Design the moving core of a water valve for a cattle drinking bowl. It closes a seat from the supply side, and opens when pushed 3 mm toward the supply. From the seat's face forward, the throat is 7.5 mm wide and 8 mm long, then widens to 10 mm. The seat's rim is 8.5 mm outside.

The stem carries a flat rubber washer, 5 × 11 × 2 mm, to be pressed 0.25 mm into the seat. In front it holds a push cap with an M4 thread, whose rear end lies 30 mm ahead of the seat; the cap can be screwed along to set the stroke. A jam screw inside the cap bears on the stem's tip, which should lie 39 mm ahead of the seat. At full stroke the valve must pass at least 7 L/min at 2 bar, and the stroke must govern the flow. Axial force reaches 75 N, at up to 6 bar. We make 30,000 a year.

The washer needs backing, so it sits in a groove of 5 mm diameter and 2 mm width between an 11.6 mm head and a needle. The head covers the whole washer. The needle is small enough for the washer to be stretched over it.

The needle starts with a 7.3 mm land, which centres the stem in the throat when shut, then tapers at 17° a side to the 4 mm shank. After 3 mm of stroke the ring left open is about 14 mm². At 2 bar that passes 14 mm² × 20 m/s × 0.6, about 10 L/min, and a shorter stroke passes less.

The shank ends in 12 mm of M4 thread, 9 mm of it inside the cap, which leaves room to adjust. 75 N on the thread's 8.8 mm² is 9 MPa, little for brass CW617N. The stem is turned complete from bar, in short lengths so that the thin shank never carries a cut.

The part in FreeCAD (millimetres):

```python
"""Stem. z runs forward along its axis, away from the supply; the seat's face lies at z = -18."""

from math import radians, tan
import FreeCAD as App
import Part
from FreeCAD import Vector

CART_REAR = -18
SEAL_BORE = 5
SEAL_T = 2
SEAL_SQUEEZE = 0.25
HEAD_D, HEAD_H = 11.6, 2
NEEDLE_D, NEEDLE_LAND, NEEDLE_ANGLE = 7.3, 0.8, 17  # meters the flow by the stroke: about 10 L/min at 2 bar
STEM_D = 4
STEM_TIP = 21
NEEDLE_Z = CART_REAR + SEAL_SQUEEZE
HEAD_Z = NEEDLE_Z - SEAL_T
NEEDLE_END = NEEDLE_Z + NEEDLE_LAND + (NEEDLE_D - STEM_D) / 2 / tan(radians(NEEDLE_ANGLE))
STEM_OUTSIDE = [(HEAD_D, HEAD_Z - HEAD_H), (HEAD_D, HEAD_Z), (SEAL_BORE, HEAD_Z), (SEAL_BORE, NEEDLE_Z), (NEEDLE_D, NEEDLE_Z), (NEEDLE_D, NEEDLE_Z + NEEDLE_LAND),
                (STEM_D, NEEDLE_END), (STEM_D, STEM_TIP - 0.5), (STEM_D - 1, STEM_TIP)]
points = [(0, HEAD_Z - HEAD_H), *STEM_OUTSIDE, (0, STEM_TIP)]

profile = Part.makePolygon([Vector(d / 2, 0, z) for d, z in points + points[:1]])
result = Part.Face(profile).revolve(Vector(0, 0, 0), Vector(0, 0, 1), 360)
Part.show(result)
```
